A stop button on the front of an indoor robot must be easy to press by hand, but a wall that the robot touches must not press it. This part holds the button and sinks it into the white cover. The button fits a 22.3 mm panel hole to IEC 60947-5-1 and is held by a 29 mm nut behind. Its red head is 40 mm across, ends 39 mm above the panel's face and travels 5 mm. It latches when pressed, and a second press lets it out, so nobody has to turn or pull it. The cover has a round hole of 47.2 mm with a flat seat of 51.6 mm round it. The head's face should come level with that seat. Someone in a hurry may press with 100 N. Quantity: 2,000 a year.

With the head level with the seat, the button's panel must lie 39 mm behind it. That makes a cup: a floor with the 22.3 mm hole, a barrel, and a rim that stands 2 mm proud of the seat. A wall then meets the rim first.

The rim is 51 mm across and rests on the seat. A press of 100 N goes straight into the cover over some 290 mm², and the adhesive that holds the cup only has to stop it from falling out.

The barrel is 47 mm outside with 2 mm walls. It leaves the head a gap of 1.1 to 1.5 mm all round, so no finger gets caught beside it. One degree of draft lets the deep barrel leave the tool, and the floor's outer edge is rounded.

I mould it in the cover's white ABS, so the colours match and one adhesive suits both.

The model, in build123d:

```python
"""Button cup."""

import math
from build123d import *

DRAFT = 1
STOP_RISE = 39
CUP_D = 47
CUP_RIM_D = 51
CUP_DEPTH = STOP_RISE
CUP_WALL = 2


def tan(degrees):
    return math.tan(math.radians(degrees))


def outline(corners, closed=True):
    """A wire through corners (u, v), or (u, v, radius) where the corner is rounded."""
    points, ends, edges = [Vector(c[0], c[1]) for c in corners], [], []
    for k, (point, corner) in enumerate(zip(points, corners)):
        if len(corner) == 2:
            ends.append((point, None, point))
            continue
        back, on = ((points[i % len(points)] - point).normalized() for i in (k - 1, k + 1))
        half, radius = math.radians(back.get_angle(on)) / 2, corner[2]
        leg = radius / math.tan(half)
        ends.append((point + back * leg, point + (back + on).normalized() * (radius / math.sin(half) - radius), point + on * leg))
    for k, (start, middle, stop) in enumerate(ends):
        following = ends[(k + 1) % len(ends)][0]
        if middle is not None:
            edges.append(Edge.make_three_point_arc(start, middle, stop))
        if (closed or k < len(ends) - 1) and (following - stop).length > 1e-6:
            edges.append(Edge.make_line(stop, following))
    return Wire(edges)


def turned(rows, angle=360):
    """Rows (radius, z), revolved about z; a sector lies evenly about +x."""
    solid = Solid.revolve(Plane.XZ * Face(outline(rows)), angle, Axis.Z)
    return solid if angle == 360 else solid.rotate(Axis.Z, -angle / 2)


r, floor = CUP_D / 2, -CUP_DEPTH
foot = r - CUP_DEPTH * tan(DRAFT)
with BuildPart() as cup:  # hole 22.3 to IEC 60947-5-1
    add(turned([(11.15, floor - CUP_WALL), (foot, floor - CUP_WALL, 3), (r, -3), (r, 0), (CUP_RIM_D / 2, 0), (CUP_RIM_D / 2 - 0.04, CUP_WALL, 1),
                (r - CUP_WALL, CUP_WALL, 2), (foot - CUP_WALL, floor, 1), (11.15, floor)]))

result = cup.part
```
